The air chamber of a pipette must stay tight round its moving piston. This is the ring that touches the piston. Heights are from the flat seat it stands on.

- Piston: polished steel, 9.5 mm across, sliding 17 mm in all, often after long rests. It must start without a jerk. Drag may be about 6 N.
- Seat: flat, with a 10.4 mm hole, at the bottom of a counterbore 13.4 mm across.
- An O-ring of 1.5 mm cord and 11 mm bore is available to seal against the counterbore and to load the ring.
- From above, a flat retainer, 12.8 mm outside and 10.2 mm inside, presses with 16 N at a height of 3 to 3.5 mm.
- The piston may run slightly off the counterbore's centre, and the ring must follow it.
- Sample vapour reaches it.
- 10,000 a year.

PTFE slides on polished steel without the sticking of rubber, and vapour does not harm it. It has no spring of its own, so the O-ring supplies the pressure.

The ring is a sleeve with a flange. The sleeve is 11 mm outside and 0.75 mm thick, thin enough for the O-ring to press it onto the piston. Between sleeve and counterbore the 1.5 mm cord has 1.2 mm, a squeeze of 20 %. The sleeve's free height of 2.2 mm gives the rubber room to spread.

The flange, 1 mm thick and 12.8 mm across, closes the O-ring's space and takes the retainer's 16 N. That exceeds the 6 N of drag, so the ring stays on its seat in both directions. With 0.3 mm a side in the counterbore, it can float and follow the piston.

Total height is 3.2 mm. Bore and outside are turned in one chucking, which keeps the thin sleeve even.

The model, in FreeCAD:

```python
"""Seal ring. The O-ring presses its sleeve on the piston."""

import FreeCAD as App
import Part
from FreeCAD import Vector

PISTON_D = 9.5
SEAL_D = 11
SEAL_H = 3.2
SEAL_FLANGE = 1
GLAND_D = 13.4
SEAL_FLANGE_D = GLAND_D - 0.6  # seal and retainer float on the O-ring, and follow the piston


def turned(*outline):
    """A round piece about z, from its (radius, z) outline."""
    points = [Vector(r, 0, z) for r, z in outline]
    face = Part.Face(Part.makePolygon(points + [points[0]]))
    return face.revolve(Vector(0, 0, 0), Vector(0, 0, 1), 360)


result = turned((PISTON_D / 2, 0), (SEAL_D / 2, 0), (SEAL_D / 2, SEAL_H - SEAL_FLANGE), (SEAL_FLANGE_D / 2, SEAL_H - SEAL_FLANGE), (SEAL_FLANGE_D / 2, SEAL_H), (PISTON_D / 2, SEAL_H))
Part.show(result)
```
